Needed: 4,500 guide pins a year for a sprung plate on a gripper. Heights are from the floor on which the pin's spring stands. The pin slides in a greased 6 mm bore that runs from the floor to 20.5. The plate's underside is at 24.8 when raised and travels 4.3 mm down. It has a slot for the pin's end, 1.8 deep, 4.66 wide and 5.96 long, with its length pointing at the window named below, and an M3 screw that enters the pin 3.75 mm. The spring is 4 mm across and must have at least 9 mm of length left when the plate is down. An M2 screw with a 4 mm head, fitted through a window in the bore's outer wall, is to stop the pin at the top. The window is 4.5 mm wide and reaches from 9.1 to 17.7. Each spring pushes with 4 N at most, but the plate may be pressed off centre.

Off-centre pushes call for a long guide. The pin is 5.9 mm across and 21.5 long, and 15.4 mm of it is still in the bore when raised.

With the plate down, its lower end is only 0.8 mm above the floor, too little for any spring. So the pin is hollow from below, 4.3 mm wide and 8.7 deep, which leaves the spring 9.5 mm.

The upper end has two flats that form a tongue 4.6 mm wide and 1.9 high. It fits the plate's slot and takes the torque of the M3 screw. It also points the cross hole at the window. That hole is tapped M2, 10.6 mm above the lower end and clear of the hollow, so the stop screw's head meets the window's top as the plate reaches its full height.

I turn the pin from 303 stainless bar, mill the tongue and drill the cross hole in a jig.

The model, in CadQuery:

```python
"""Pusher pin, upright, with its lower end at zero, which is 5.1 above the spring's floor when raised.

STAR_Z, PIN_Z and STOP_Z count from a level 21 below that floor. The cross hole looks toward +X."""

from math import ceil, radians, tan
import cadquery as cq


class Tapped:
    def __init__(self, d, pitch, depth, drilled):
        self.d, self.pitch, self.depth, self.drilled = d, pitch, depth, drilled


DRILL_POINT = 118
THREAD_LEAD = 0.15  # chamfer outside a thread's diameter
TAP_LEAD, TAP_ROOM = 3, 1.5  # pitches from the full thread to the tap's tip, and from there to the floor


def blind(d, pitch, full, drilled=0):
    """A blind thread that is full to that depth."""
    depth = round(full + TAP_LEAD * pitch, 1)
    return Tapped(d, pitch, depth, max(drilled, ceil(round(10 * (depth + TAP_ROOM * pitch), 3)) / 10))


BARREL_H = 21
HEAD_H = 20.5
PUSHER_TRAVEL = 4.3
WINDOW_TOP = 17.7
STAR_Z = BARREL_H + HEAD_H + PUSHER_TRAVEL  # the plate's underside when raised
PIN_D, PIN_L, PIN_EDGE = 5.9, 21.5, 0.2  # 15.4 of its length stay in the bore
PIN_HOLLOW_D, PIN_HOLLOW_L = 4.3, 8.7  # room for its spring
TONGUE_W, TONGUE_H = 4.6, 1.9  # two flats clock the pin in the plate's slot and take the M3 screw's torque
PIN_SEAT_DEPTH = TONGUE_H - 0.1
PIN_THREAD, STOP_THREAD = blind(3, 0.5, 4.1), Tapped(2, 0.4, PIN_D, PIN_D)  # the plate's screw enters 3.75
STOP_HEAD_D = 4
PIN_Z = STAR_Z + PIN_SEAT_DEPTH - PIN_L
STOP_Z = BARREL_H + WINDOW_TOP - STOP_HEAD_D / 2


def point_length(d):
    return d / 2 / tan(radians(DRILL_POINT / 2))


def drilled_hole(d, depth, top):
    """A drill's shape, upright, that reaches that depth below the top, plus its point."""
    floor = top - depth
    return (
        cq.Workplane("XZ")
        .polyline([(0, floor - point_length(d)), (d / 2, floor), (d / 2, top), (0, top)])
        .close()
        .revolve(360, (0, 0, 0), (0, 1, 0))
    )


flats = (
    cq.Workplane("XY", origin=(0, 0, PIN_L))
    .rarray(1, TONGUE_W + PIN_D, 1, 2)
    .rect(2 * PIN_D, PIN_D)
    .extrude(-TONGUE_H)
)

pin = (
    cq.Workplane("XY")
    .circle(PIN_D / 2)
    .extrude(PIN_L)
    .edges("%CIRCLE")
    .chamfer(PIN_EDGE)
    .cut(flats)
    .copyWorkplane(cq.Workplane("XY", origin=(0, 0, PIN_L)))
    .cskHole(PIN_THREAD.d, PIN_THREAD.d + 2 * THREAD_LEAD, 90, depth=PIN_THREAD.depth)
    .cut(drilled_hole(PIN_THREAD.d - PIN_THREAD.pitch, PIN_THREAD.drilled, PIN_L))
    .copyWorkplane(cq.Workplane(cq.Plane((0, 0, 0), (1, 0, 0), (0, 0, -1))))
    .cskHole(PIN_HOLLOW_D, PIN_HOLLOW_D + 2 * PIN_EDGE, 90, depth=PIN_HOLLOW_L)
    .copyWorkplane(cq.Workplane("YZ", origin=(PIN_D / 2, 0, STOP_Z - PIN_Z)))
    .cskHole(STOP_THREAD.d, STOP_THREAD.d + 2 * THREAD_LEAD, 90, depth=STOP_THREAD.depth)
)

result = pin
```
